- Guides the upright steering pin of a loaded cart wheel in one jaw of a fork; there is one in each of two jaws.
- Each jaw is 55 mm thick with a bore of 58. The datum is the jaw's face towards the wheel's knuckle.
- Pin: hardened and ground, 50.04 in diameter. It swings 81° in all, at about 7° a second.
- The wheel stands 155 outside the pin and carries 72 kN. The jaws' middles are 205 apart, so each bearing takes 54 kN sideways.
- In the upper jaw, a thrust bearing of 50 x 78 mm presses 72 kN against the jaw's face, with 4 mm of room between them.
- A grease nipple feeds the jaw's bore at half its thickness, a quarter turn from the line of the sideways load.
- Four per cart, 160 a year.

Phosphor bronze on a hardened pin stands slow steering under high pressure, as long as it gets grease. The bush fills the jaw to within 1 mm of its far face and has a flange of 78 x 4 mm on the near one. Over its 58 mm, 54 kN press with about 19 MPa.

In the upper jaw, the flange is the seat of the thrust bearing and has the same diameter. With its edges broken, it carries 72 kN at about 29 MPa. The lower jaw takes the same piece, so there is only one to stock.

Pressing in at 58.08 mm closes the bore by some 0.07. It is therefore turned to 50.19, which leaves 0.08 on the pin. A 6 mm hole through one side, 27.5 mm from the flange's seat, meets the nipple's channel, so the bush has to be turned to it when pressed in. The hole lies 90° from the middle of the loaded side, and the pin swings only 81°, so from the hole alone that side could run dry. A ring groove therefore leads from the hole round the bore. A second groove, slanting at 40°, crosses it near the middle of the loaded side and spreads the grease lengthwise, to 5 mm from both ends. Both are 1 mm deep and 3 mm wide, the slanting one up to 4 where it turns back. Together they take about 12% of the bore's surface, which raises the 19 MPa to about 21. The bush is made from cast tube on the lathe, whose tool runs out and back once a turn for the slanting groove.

CAD program (build123d, mm):

```python
"""Kingpin bush."""

from typing import NamedTuple
from build123d import *

class Turned(NamedTuple):
    """A round piece from start along z. Each row is (diameter, end), or (diameter, end, diameter at the end) for a cone.
    Each blend is (diameter, z, radius), and rounds the corner of the outside that lies there."""

    start: float
    outside: list
    inside: list = []
    edge: float = 1
    blends: list = []


BREATHER_D = 6
PRESS, RUN = 0.08, 0.15  # a bush's oversize, which closes its bore by 0.07, and how much wider than its pin it is turned
KINGPIN_D = 50
KINGPIN_BUSH_D = 58
BUSH_FLANGE = (78, 4)
JAW_T = 55
KINGPIN_SEAT = KINGPIN_D + 0.04  # H7/r6: chilled, and pressed into the knuckle
KINGPIN_BUSH = Turned(-BUSH_FLANGE[1], [(BUSH_FLANGE[0], 0), (KINGPIN_BUSH_D + PRESS, JAW_T - 1)], [(KINGPIN_SEAT + RUN, JAW_T - 1)], edge=0.8)
GREASE_GROOVES = (3, 1, 40)  # width, depth, and the slant of the second one in degrees
TOP = (Align.CENTER, Align.CENTER, Align.MAX)


def contour(start, rows, edge, inside=False, blends=()):
    """The (radius, z) corners of a row of diameters, with each edge that stands out chamfered, unless it is to be blended."""
    points, z = [], start
    for d, end, *last in rows:
        points += [(d / 2, z), ((last or [d])[0] / 2, end)]
        z = end
    points = [p for p, q in zip(points, [None, *points]) if p != q]
    beyond = 1e3 if inside else -1e3
    chain, corners = [Vector(beyond, start), *map(Vector, points), Vector(beyond, z)], []
    for a, b, c in zip(chain, chain[1:], chain[2:]):
        u, v = (b - a).normalized(), (c - b).normalized()
        if edge and u.cross(v).Z * (-1 if inside else 1) > 0.75 and all(b != Vector(d / 2, height) for d, height, _ in blends):
            size = min(edge, (b - a).length / 2.5, (c - b).length / 2.5)
            corners += [b - u * size, b + v * size]
        else:
            corners.append(b)
    return [(p.X, p.Y) for p in corners]


def half_section(piece):
    outside = contour(piece.start, piece.outside, piece.edge, blends=piece.blends)
    inside = contour(piece.start, piece.inside, piece.edge, True) if piece.inside else [(0, piece.start)]
    end = outside[-1][1]
    if inside[-1][1] < end:  # a solid piece, or a blind bore
        if piece.inside:
            inside = contour(piece.start, [*piece.inside, (0, end)], piece.edge, True)[:-3]
            inside[-1] = (0, inside[-1][1])
        inside.append((0, end))
    with BuildSketch(Plane.XZ, mode=Mode.PRIVATE) as section:
        Polygon(*outside, *reversed(inside), align=None)
        for d, z, radius in piece.blends:
            fillet(section.vertices().sort_by_distance((d / 2, z))[0], radius)
    return section.sketch


width, depth, slant = GREASE_GROOVES
with BuildPart() as grooves:  # a ring through the grease hole, and a slanting one that crosses it on the loaded side, which lies along x
    with Locations(Pos(0, 0, JAW_T / 2), Pos(0, 0, (JAW_T - 1 - BUSH_FLANGE[1]) / 2) * Rot(slant, 0, 0)):
        Box(2 * KINGPIN_BUSH_D, 2 * KINGPIN_BUSH_D, width)
    Cylinder((KINGPIN_SEAT + RUN) / 2 + depth, 4 * JAW_T, mode=Mode.INTERSECT)

with BuildPart() as part:
    revolve(half_section(KINGPIN_BUSH), Axis.Z)
    with Locations(Plane.XZ), Locations((0, JAW_T / 2)):  # grease hole, in line with the jaw's nipple
        Cylinder(BREATHER_D / 2, KINGPIN_D, align=TOP, mode=Mode.SUBTRACT)
    add(grooves.part, mode=Mode.SUBTRACT)

result = part.part
```
